Under each rotor of a small quadcopter is a gear drive in a pod that is open below. This part shuts it, and the aircraft stands on it. Measured from the rotor axis, +x outward, ground z = 0:

- Pod rim at z 11.6: radius 11.5 round the axis, narrowing to a flat end at x -15.8, 8 wide between corners of radius 2.5; wall 1.1. Under the arm this end wall is open, 8.8 wide from z 11.6 to 15.4, and must be shut.
- Bosses with 1.1 mm pilots at x 12.1 (face at z 11.6) and x -18.5 (face at z 15.4, under the arm).
- The arm's lead channel, 8.8 wide over its walls, opens downward at z 15.4 and must be shut near the pod.
- Gear: 15.7 across, z 12 to 14.2; hub 4.4 across, down to z 11.2; shaft 2.46 across, down to z 10.9. With the propeller off, gear and shaft drop and must be caught.
- Pinion at x -9.15, 3.75 across, z 11.4 to 14.6. The motor's shaft, 1 across, passes through it and ends at z 10.3.
- Motor, 8 across, above the pinion, face at z 15.3: must not slip down.
- Landing on four of these at 113 g, and 1 m falls.
- 400,000 a year.

Rim, channel, motor and ground can all be served by one piece, so I mould flange, tongue, prop and foot together in ABS, on a straight pull.

The flange is 1.1 mm thick and dips to a shallow dish that clears the gear. From it a hollow foot, 5.4 mm across at the sole, reaches the ground. The foot's bore is 3.8 mm at the dish, narrower than the 4.4 mm hub, so a loose gear comes to rest there and does not drop into the foot.

A small upright ends 0.1 mm below the motor's face. It stands on the arm's side of the pinion, 0.6 mm clear of its teeth, and backs up the motor's press fit in a fall.

A step up at the narrow end leads to a tongue that shuts the lead channel. Two screws, one at each end, hold the cover, and a half-round lip, 0.9 mm high, centres it in the pod.

CAD program (FreeCAD, mm):

```python
"""Pod cover."""

import math
import FreeCAD as App
import Part
from FreeCAD import Vector

WALL = 1.1
FINE_DRAFT = 0.6
CLEAR = 1.6
BOSS = 3.1
LINK_Z = 15.4
LINK_HALF = 4.4
POD_R, POD_END, POD_END_HALF, POD_CORNER = 11.5, -15.8, 6.5, 2.5
POD_Z = 11.6
LUG_X = 12.1
TONGUE_SCREW_X = -18.5
DISH_Z, FOOT_D, FOOT_DRAFT = 8.7, 5.4, 2
MODULE = 0.3
PINION_TEETH = 10
GEAR_TEETH = 51
MOTOR_X = -MODULE * (PINION_TEETH + GEAR_TEETH) / 2
MOTOR_D = 8
MOTOR_Z = 15.3


def tan(angle):
    return math.tan(math.radians(angle))


def block(low, high, z0, z1):
    """A drafted prism from rectangle low at z0 to rectangle high at z1, each given as (x min, x max, half width in y)."""
    (a, b, half), (c, d, top_half) = low, high
    wedge = Part.makeWedge(a, z0, -half, -top_half, c, b, z1, half, top_half, d)
    return wedge.rotated(Vector(0, 0, 0), Vector(1, 0, 0), 90)


def rib(xs, half, root, tip, draft=FINE_DRAFT):
    """A box that has its size at height tip and thickens toward height root."""
    grow = (tip - root) * tan(draft)
    return block((xs[0] - grow, xs[1] + grow, half + grow), (xs[0], xs[1], half), root, tip)


def peg(d, root, tip, draft):
    """A round boss or core pin that is d across at height tip and thickens toward height root."""
    height = root - tip
    return Part.makeCone(d / 2, d / 2 + height * tan(draft), height, Vector(0, 0, tip))


def teardrop(z, inside):
    """The pod's outline at height z, moved in from its rim by inside."""
    centre = Vector(POD_END + POD_CORNER, POD_END_HALF - POD_CORNER, 0)
    big, small = POD_R - inside, POD_CORNER - inside
    angle = math.atan2(centre.y, centre.x) - math.acos((big - small) / centre.Length)
    normal = Vector(math.cos(angle), math.sin(angle), 0)
    middle = (normal + Vector(-1, 0, 0)).normalize()
    half = [normal * big, centre + normal * small, centre + middle * small, centre + Vector(-small, 0, 0)]
    a, b, c, d = [Vector(p.x, p.y, z) for p in half]
    e, f, g, h = [Vector(p.x, -p.y, z) for p in half]
    curves = [
        Part.Arc(e, Vector(big, 0, z), a),
        Part.LineSegment(a, b),
        Part.Arc(b, c, d),
        Part.LineSegment(d, h),
        Part.Arc(h, g, f),
        Part.LineSegment(f, e),
    ]
    return Part.Wire([curve.toShape() for curve in curves])


def cover_skin():
    """The pod cover's flange, dish and foot, solid."""
    under = POD_Z - WALL
    flange = Part.Face(teardrop(under, 0)).extrude(Vector(0, 0, WALL))
    lug = Part.makeCylinder(BOSS / 2 + 0.1, WALL, Vector(LUG_X, 0, under))
    dish = Part.makeLoft([teardrop(DISH_Z, 2), teardrop(under, 0.9)], True, True)
    foot = peg(FOOT_D, under, 0, FOOT_DRAFT)
    return flange.fuse(lug).removeSplitter().fuse(dish).fuse(foot).removeSplitter()


def tongue(z0, z1):
    """The cover's tongue, which shuts the channel under the outer arm."""
    x0, x1, half = TONGUE_SCREW_X - 2, POD_END + WALL / 2, LINK_HALF - 0.4
    return Part.makeBox(x1 - x0, 2 * half, z1 - z0, Vector(x0, -half, z0))


cover = cover_skin()
cover = cover.cut(Part.makeLoft([teardrop(DISH_Z + WALL, 2.45), teardrop(POD_Z, 2.2)], True, True))

lean = (LINK_Z - POD_Z) * tan(FINE_DRAFT)
end_wall = block(
    (POD_END, POD_END + WALL, LINK_HALF - 0.2),
    (POD_END - lean, POD_END + WALL - lean, LINK_HALF - 0.2 - lean),
    POD_Z,
    LINK_Z,
)
cover = cover.fuse(end_wall).fuse(tongue(LINK_Z - WALL, LINK_Z)).removeSplitter()
cover = cover.cut(peg(FOOT_D - 2 * WALL, POD_Z, WALL, FOOT_DRAFT))  # narrower than the gear's hub, which rests here while the propeller is off
cover = cover.fuse(rib((MOTOR_X - MOTOR_D / 2 - 0.5, MOTOR_X - 2.5), 1.2, DISH_Z + 0.5, MOTOR_Z - 0.1))  # keeps the motor up

# pilot lip
lip = Part.makeCylinder(POD_R - WALL - 0.15, 0.9, Vector(0, 0, POD_Z), Vector(0, 0, 1), 180)
lip = lip.cut(Part.makeCylinder(POD_R - WALL - 1.05, 0.9, Vector(0, 0, POD_Z)))
cover = cover.fuse(lip.rotated(Vector(0, 0, 0), Vector(0, 0, 1), -90)).removeSplitter()

for x, z in ((LUG_X, POD_Z), (TONGUE_SCREW_X, LINK_Z)):
    cover = cover.cut(Part.makeCylinder(CLEAR / 2, WALL, Vector(x, 0, z - WALL)))

result = cover.removeSplitter()
Part.show(result)
```
